- Safety strut that holds a partly raised scissor stack while mechanics work beneath it. Datum: its pivot.
- It hangs from a 20 mm pin between two lugs with 36 mm between them.
- In use it stands plumb. Its foot carries a seat whose centre is 990 mm below the pivot and which lies 14° off square, to match the sloping frame underneath.
- Load: 19 kN in compression (estimate).
- A cross tube 70 mm in diameter runs parallel to the pivot, with its axis 70 mm away. The strut's upper end must swing past it.
- Stowed, an 8 mm detent pin, parallel to the pivot and 250 mm from it, holds the strut.
- One per machine, 2,000 a year.

A long strut in compression is first a question of buckling. A 35 mm square tube with a 3 mm wall, in S355, fits between the lugs with 0.5 mm on each side. Pinned at both ends over 990 mm, its Euler load is π² × 210,000 × 59,600 / 990² = 126 kN. On a section of 361 mm² that is 349 MPa, almost the yield stress of 355 MPa, so the real strut gives way sooner. Eurocode 3's buckling curve for cold-formed tube leaves 0.53 of the yield load: 0.53 × 361 × 355 = 68 kN, still 3.6 times the load. Pin pressure in the two walls is 19,000 / (2 × 3 × 20) = 158 MPa.

The saw cuts the foot at 14°, so the seat can be welded on without a wedge. The other end stops 22 mm past the pivot. Its corners then swing at 28 mm, and the cross tube's surface is 35 mm away.

Two holes go through both walls: 20.25 mm for the pivot and 8.2 mm for the detent pin. One sawn length and two drilled holes complete it.

The part in OpenSCAD (millimetres):

```openscad
/*
Prop. Along z, its pivot at the origin; the foot is mitred to the slope of the propped arms.
*/

$fn = 96;

PIN_HOLE = 20.25;
BRACE_X = 890;
PROP = 35;
PROP_WALL = 3;
PROP_L = 990;
PROP_TAIL = 22;
PROP_LUG = 70;
PROPPED = 14;
PROP_X = BRACE_X - PROP_LUG;
PROP_CLAMP_X = 570;
PIN_BORE = 8.2;

mitre = PROP / 2 * tan(PROPPED);

module rounded_square(size, r) {
    offset(r = r)
        square(size - 2 * r, center = true);
}

// Hole right through along y, at height z
module cross_hole(d, z = 0) {
    translate([0, 0, z])
        rotate([90, 0, 0])
            cylinder(d = d, h = 2 * PROP, center = true);
}

difference() {
    // Hollow section, long enough for the mitre
    translate([0, 0, -PROP_L - 2 * mitre])
        linear_extrude(PROP_L + 2 * mitre + PROP_TAIL)
            difference() {
                rounded_square(PROP, 2 * PROP_WALL);
                rounded_square(PROP - 2 * PROP_WALL, PROP_WALL);
            }

    // Mitred foot
    translate([0, 0, -PROP_L])
        rotate([0, PROPPED, 0])
            translate([-PROP, -PROP, -PROP])
                cube([2 * PROP, 2 * PROP, PROP]);

    // Pivot and clamp pin holes, right through along y
    cross_hole(PIN_HOLE);
    cross_hole(PIN_BORE, PROP_CLAMP_X - PROP_X);
}
```
